At the front of a welding robot's wrist, a small reducer carries the tool and must be clamped to the wrist's 78 mm nose, with its bare steel case shielded from spatter. The datum is the front of the reducer's flange, which is 72 mm across and 5 mm thick, with eight holes for M3 on a 65 mm circle; matching threads 10 mm deep lie behind it in the nose, whose rim ends 3 mm behind the datum. Ahead of the flange the case is 58 mm across and 21 mm long, and the back of a turning tool flange of 56 mm lies at 21.5 mm. The tool can tilt the joint with 43 N m, and a year's output takes 1,000 pieces.

A plain ring does both jobs: it spreads the screws' clamping force over the reducer's flange and covers most of the case. I turn it from 6061-T6 tube, drill it and paint only its outside: under the screw heads and against the flange, paint would creep and slacken the screws, and in the bore it would use up the clearance.

The outside is 78 mm, the same as the nose's; a groove 3 mm wide stays between them, where the reducer's flange shows. The bore is 58.2 mm, 0.1 mm clear of the case all round, so the ring doesn't disturb the reducer's own centring.

The length is 16 mm. An M3 × 30 screw then passes 16 mm of ring and 5 mm of flange and has 9 mm left for a thread 10 mm deep. The ring ends 5.5 mm behind the turning tool flange; the last 5 mm of the case stay bare.

Tilting loads the worst screw with 4 × 43 / (8 × 0.065) = 330 N, which is little for an M3 of class 12.9.

CAD program (FreeCAD, mm):

```python
"""Nose ring."""

import FreeCAD as App
import Part
from FreeCAD import Vector

LEAD_IN = 0.5  # chamfer of turned edges, seats and spigots
CLEAR = {3: 3.4, 4: 4.5, 5: 5.5, 6: 6.6, 8: 9, 10: 11, 12: 13.5}
FLAT_BODY = 58
FLAT_CIRCLE = 65
NOSE_R = 39
NOSE_RING_L = 16


def ring(z, circle, count, start=0):
    axis = Vector(0, 0, 1)
    return [App.Rotation(axis, start + 360 * k / count).multVec(Vector(circle / 2, 0, z)) for k in range(count)]


def drilled(places, d, depth):
    over = 2
    return [Part.makeCylinder(d / 2, depth + over, p - Vector(0, 0, depth)) for p in places]


nose = Part.makeCylinder(NOSE_R, NOSE_RING_L)
nose = nose.cut(Part.makeCylinder((FLAT_BODY + 0.2) / 2, NOSE_RING_L + 2, Vector(0, 0, -1)))
nose = nose.makeChamfer(LEAD_IN, [e for e in nose.Edges if isinstance(e.Curve, Part.Circle)])

# screw holes
nose = nose.cut(drilled(ring(NOSE_RING_L, FLAT_CIRCLE, 8, 22.5), CLEAR[3], NOSE_RING_L + 0.5))

result = nose
Part.show(result)
```
